Two M8 swing bolts, one on each side, clamp a draw-out circuit breaker into its cradle. In a short circuit each bolt takes 9.7 kN. We need the nut that an operator tightens on it with bare fingers, and loosens by three turns to swing the bolt out sideways.

Measured from the steel face that the nut bears on, the bolt's thread projects 21 mm. The face has an 8.4 mm slot for the bolt, open to the outside, and ends 10 mm outward of the bolt's axis. Steel edges stand 24 mm below and 25 mm above the axis.

Nothing stops anyone from closing the breaker with this nut loose, so it has to catch the eye from the front. It works in a dry indoor switchboard. Make 4,000 a year.

Fingers alone must turn this nut, yet it holds 9.7 kN. It is turned from 6061-T6 bar, tapped M8 right through, fluted, and painted red so that the operator notices it.

It is 20 mm long and so uses nearly all of the 21 mm of thread. Even if only half of the thread's cylinder bears, 9700 / (0.5 x π x 8 x 20) = 39 MPa, so aluminium is strong enough.

The end at the breaker is 20 mm across, as wide as the face allows outward of the bolt. Less its 1 mm chamfer and the open slot, about 150 mm² bear: 9700 / 150 = 65 MPa, also well within the alloy's strength.

Twelve flutes of 3 mm along this 12 mm long part give the fingers their grip. The front 8 mm are 15 mm across.

The part in OpenSCAD (millimetres):

```openscad
// Thumb nut.

$fn = 96;

eps = 0.01;

head_d = 20;
head_long = 12;
neck_d = 15;
neck_long = 8;
bore = 8;
lead = 1;

flute_d = 3;
flute_radius = 10.6;
THUMB_FLUTES = [for (angle = [0:30:330]) flute_radius * [cos(angle), sin(angle)]];

module body() {
    top = head_long + neck_long;
    rotate_extrude()
        polygon([
            [bore / 2, 0],
            [head_d / 2 - lead, 0],
            [head_d / 2, lead],
            [head_d / 2, head_long],
            [neck_d / 2, head_long],
            [neck_d / 2, top - lead],
            [neck_d / 2 - lead, top],
            [bore / 2, top]
        ]);
}

difference() {
    body();
    for (centre = THUMB_FLUTES)
        translate([centre[0], centre[1], -eps])
            cylinder(d = flute_d, h = head_long + 2 * eps);
}
```
